The squeegee of a floor scrubber sucks water from a channel between two wiping edges, and this is the leading one: it must let water in from the front yet keep the air fast at the floor (1,000 a year). It lies against the hollow front face of an upright wall curved to a radius of 892 mm, whose foot is 22 mm above the floor, under a roof 55 mm above the floor that ends 331 mm either side of the middle; M4 screws pass through it 40 mm above the floor, at the middle and at 130 and 260 mm to each side, and a clamp covers it down to 20 mm above the floor. It wipes wet, gritty floors at 1.1 m/s, must still touch where the floor lies 4 mm low, and the channel empties through a 27 mm hole.

Natural rubber stands wet abrasion well and bends easily, so the blade is cut flat from 3 mm sheet on a steel-rule die and takes its curve from the wall.

It is 59 mm high: 55 up to the roof and 4 below the floor line. With 24 mm free under the clamp, the lower edge can lie over and keep wiping where the floor drops. It reaches 333 mm to each side and so closes the channel to the roof's ends.

Eight notches, 5 mm wide and 12 mm high, let the water in. They stand 75 mm apart. Above the floor line they open 8 × 5 × 8 = 320 mm², against 573 mm² in the outlet hole, so the air is fastest at the floor.

The screw holes are 5 mm, which leaves the M4 screws some room when the flat strip is bent. That room is only 0.5 mm all round, so the die must be cut to the unrolled blade: the places above are measured straight across, and along the strip the outer holes lie 263.4 mm from the middle, not 260, and the ends 340.7 mm, not 333.

The model, in OpenSCAD:

```openscad
// Front blade.

$fn = 96;

BLADE_PRESS = 4;  // the blade reaches so far below the floor line, and lies over on the floor
FRONT_ARC = [-97, 892];  // centre y, radius
BLADE = 3;
BLADE_HEIGHT = 55;
BLADE_HOLE = 5;
FRONT_BLADE_HALF = 333;
// flush screws hold the straps
STRAP_SCREW_X = [-260, -130, 0, 130, 260];
STRAP_SCREW_Z = 40;
NOTCHES = 8;

// Places children on the arc at x, with y pointing out from its centre.
module on_arc(arc, x, out = 0) {
    translate([0, arc[0], 0])
        rotate(-asin(x / arc[1]))
            translate([0, arc[1] + out, 0])
                children();
}

// Part of a ring about the arc's centre, between two offsets from it, with square-cut ends.
module arc_band(arc, inner, outer, half_width, z0, z1) {
    angle = asin(half_width / arc[1]);
    translate([0, arc[0], 0])
        rotate(90 - angle)
            rotate_extrude(angle = 2 * angle, $fn = 1440)
                translate([arc[1] + inner, z0])
                    square([outer - inner, z1 - z0]);
}

module curved_strip(arc, inner, outer, half_width, low, screws, hole) {
    difference() {
        arc_band(arc, inner, outer, half_width, low, BLADE_HEIGHT);
        for (x = screws)
            on_arc(arc, x, (inner + outer) / 2)
                translate([0, 0, STRAP_SCREW_Z])
                    rotate([90, 0, 0])
                        cylinder(d = hole, h = 4 * (outer - inner), center = true);
    }
}

NOTCH = [5, 12];
NOTCH_X = [for (k = [0 : NOTCHES - 1]) (k - (NOTCHES - 1) / 2) * 75];

difference() {
    curved_strip(FRONT_ARC, -BLADE, 0, FRONT_BLADE_HALF, -BLADE_PRESS, STRAP_SCREW_X, BLADE_HOLE);
    for (x = NOTCH_X)  // water passes through these into the suction channel
        on_arc(FRONT_ARC, x, -BLADE / 2)
            translate([0, 0, -BLADE_PRESS])
                cube([NOTCH[0], 2 * BLADE, 2 * NOTCH[1]], center = true);
}
```
